One side of a small indoor robot car needs a frame member that carries two drive units and the deck; 4,000 are needed a year, for left and right. Measured from the point midway between the axles, at axle height, the axles lie at ±80 mm, and each drive unit brings a 7.8 mm collar (1.3 mm high) on its axle, a 4 mm peg (1.4 mm high) 11.25 mm behind it and two M3 screws 20.5 mm behind it, 8.75 mm to either side of the line through axle and peg, which rises 25 degrees toward the middle. The deck rests 34.5 mm above the axles on M3 studs at 0 and ±80 mm, 8 mm inboard of the member's outer face; at each end a cross plate leans at 45 degrees, 17.2 mm up and out from the axle, with two M3 screws 12 mm apart, also 8 mm inboard. The load is 5.8 N, a wheel hub turns 0.9 mm outside the outer face, and nothing may hang more than 17 mm below the axles.

Four faces need threads or screws: the upright wall, a top for the deck and a leaning tab at each end. One laser-cut blank of 1.5 mm 5052-H32 with three bends gives them all, and this alloy takes the 1.5 mm inside radius. The sheet is just thicker than the 1.4 mm peg, so neither peg nor collar stands out toward the hub.

The flange and tabs are 13 mm wide. That puts the centres of the clinch nuts' holes 5 mm from both the bend and the free edge. The top flange runs on past the wall as ears, to carry the end studs at ±80 mm.

The wall is 25 mm deep in the middle. With 5.8 N at mid-span it sees 232 / 156 = 1.5 MPa. From there the legs fall at 45 degrees to the axles and end 12.5 mm below them.

Collar and peg holes have 0.4 mm of play for laser, paint and mould together. The outline is symmetrical about the middle, so the same part fits left and right.

CAD program (build123d, mm):

```python
"""Side rail. The wall's outer face is z = 0 and the axles lie on y = 0; both rails are alike."""

from math import cos, radians, sin
from build123d import *

DOWN = (Align.CENTER, Align.CENTER, Align.MAX)
SIDES = (1, -1)
WHEELBASE = 160
TYRE_D = 65
AXLE_Z = TYRE_D / 2
MOTOR_TILT = 25
M3_CLEAR = 3.4
SHEET, BEND_R = 1.5, 1.5
BEND_OUT = BEND_R + SHEET
RAIL_Y = 54  # outer face
RAIL_TOP, ARCH_Z, FOOT_Z = 67, 42, 20
ARCH_X = 42  # where the legs leave the arch, at 45 degrees
FLANGE_W = 13  # top flange and end tabs, from the outer face; each clinch nut stands 5 from bend and edges, and needs 4.8
EAR = 5.5  # the top flange runs on this far past the end standoffs
SHOULDER = 11  # from the axle to the leg's sloping upper edge
NOSE = 18.7  # from the axle to the cross plate's face
NOSE_ANGLE = 45
TAB_L = 22
TIE_HOLE = (40, 54)  # x, and height above the floor; left free, no part fastens here
CLINCH_HOLE = 4.2
CROSS_R = 2
CROSS_SCREW_PITCH = 12
POST_X = 80
POST_Y = 46
MOUNTS = [(-20.5, s * 8.75) for s in SIDES]  # TT gearmotor pattern
COLLAR_D = 7.8
LOCATOR_D = 4
RAIL_PLAY = 0.4  # for laser, paint and mould together
MODULE = 0.5
SMALL_PINION = (9, 0.3, 2.84, 1.76, 25)  # this and the next are gears in the drive unit, number of teeth first; here they only set the peg's distance from the axle
LARGE_WHEEL = (36, -0.3, 9.4, 8.31, 25)
PIN_X = -MODULE * (SMALL_PINION[0] + LARGE_WHEEL[0]) / 2


def row(count, pitch):
    return [((k - (count - 1) / 2) * pitch, 0) for k in range(count)]


def nose_point(out, down):
    """A point of the rail's front leg: out from the axle toward the cross plate."""
    a = radians(NOSE_ANGLE)
    return WHEELBASE / 2 + out * sin(a) + down * cos(a), out * cos(a) - down * sin(a)


def gearbox_point(x, y):
    """Where a point of the front gear case lies on the rail."""
    a = radians(MOTOR_TILT)
    return WHEELBASE / 2 + x * cos(a) + y * sin(a), y * cos(a) - x * sin(a)


TAB_ROOT = NOSE - SHEET - BEND_OUT
WALL_TOP = RAIL_TOP - AXLE_Z - BEND_OUT
WALL_X = nose_point(SHOULDER, 0)[0] - (WALL_TOP - nose_point(SHOULDER, 0)[1])
TAB_END = nose_point(TAB_ROOT, TAB_L / 2)
RAIL_HALF = [(WALL_X, WALL_TOP), nose_point(SHOULDER, -TAB_L / 2), nose_point(TAB_ROOT, -TAB_L / 2), TAB_END,
             (TAB_END[0] - TAB_END[1] + FOOT_Z - AXLE_Z, FOOT_Z - AXLE_Z), (ARCH_X + ARCH_Z - FOOT_Z, FOOT_Z - AXLE_Z), (ARCH_X, ARCH_Z - AXLE_Z)]
RAIL_HOLES = [(*gearbox_point(0, 0), COLLAR_D + RAIL_PLAY), (*gearbox_point(PIN_X, 0), LOCATOR_D + RAIL_PLAY), *[(*gearbox_point(*at), M3_CLEAR) for at in MOUNTS], (TIE_HOLE[0], TIE_HOLE[1] - AXLE_Z, M3_CLEAR)]
CLINCH_IN = RAIL_Y - POST_Y


def tab_plane(end):
    """The outer face of a rail's end tab; its y runs inward."""
    x, y = nose_point(NOSE - SHEET, 0)
    a = radians(NOSE_ANGLE)
    return Plane((end * x, y, 0), x_dir=(-cos(a), end * sin(a), 0), z_dir=(end * sin(a), cos(a), 0))


FLANGE_PLANE = Plane((0, RAIL_TOP - AXLE_Z, 0), x_dir=(-1, 0, 0), z_dir=(0, 1, 0))
CLINCH_SEATS = [FLANGE_PLANE.location * Pos(x, CLINCH_IN) for x, _ in row(3, POST_X)] + [tab_plane(end).location * Pos(x, CLINCH_IN) for end in SIDES for x, _ in row(2, CROSS_SCREW_PITCH)]


def bent_flange(face, length):
    """A bend and its flange, from the wall in z = 0 up to the given outer face."""
    with BuildPart() as flange:
        with BuildSketch(Plane(face.origin, x_dir=face.y_dir, z_dir=face.x_dir)):
            with Locations((BEND_OUT, -BEND_OUT)):
                Circle(BEND_OUT)
                Circle(BEND_R, mode=Mode.SUBTRACT)
                Rectangle(BEND_OUT, BEND_OUT, align=(Align.MAX, Align.MIN), mode=Mode.INTERSECT)
            with Locations((BEND_OUT, 0)):
                Rectangle(FLANGE_W - BEND_OUT, SHEET, align=(Align.MIN, Align.MAX))
        extrude(amount=length / 2, both=True)
    return flange.part


with BuildPart() as rail:
    with BuildSketch():
        Polygon(*[(-x, y) for x, y in RAIL_HALF], *RAIL_HALF[::-1], align=None)
        for x, y, d in RAIL_HOLES:
            with Locations((x, y), (-x, y)):
                Circle(d / 2, mode=Mode.SUBTRACT)
    extrude(amount=SHEET)
    add(bent_flange(FLANGE_PLANE, 2 * WALL_X))
    with BuildSketch(FLANGE_PLANE):  # ears under the end standoffs
        with Locations((0, FLANGE_W)):
            RectangleRounded(2 * (POST_X + EAR), FLANGE_W - BEND_OUT, CROSS_R, align=(Align.CENTER, Align.MAX))
    extrude(amount=-SHEET)
    for end in SIDES:
        add(bent_flange(tab_plane(end), TAB_L))
    with Locations(*CLINCH_SEATS):
        Cylinder(CLINCH_HOLE / 2, SHEET, align=DOWN, mode=Mode.SUBTRACT)

result = rail.part
```
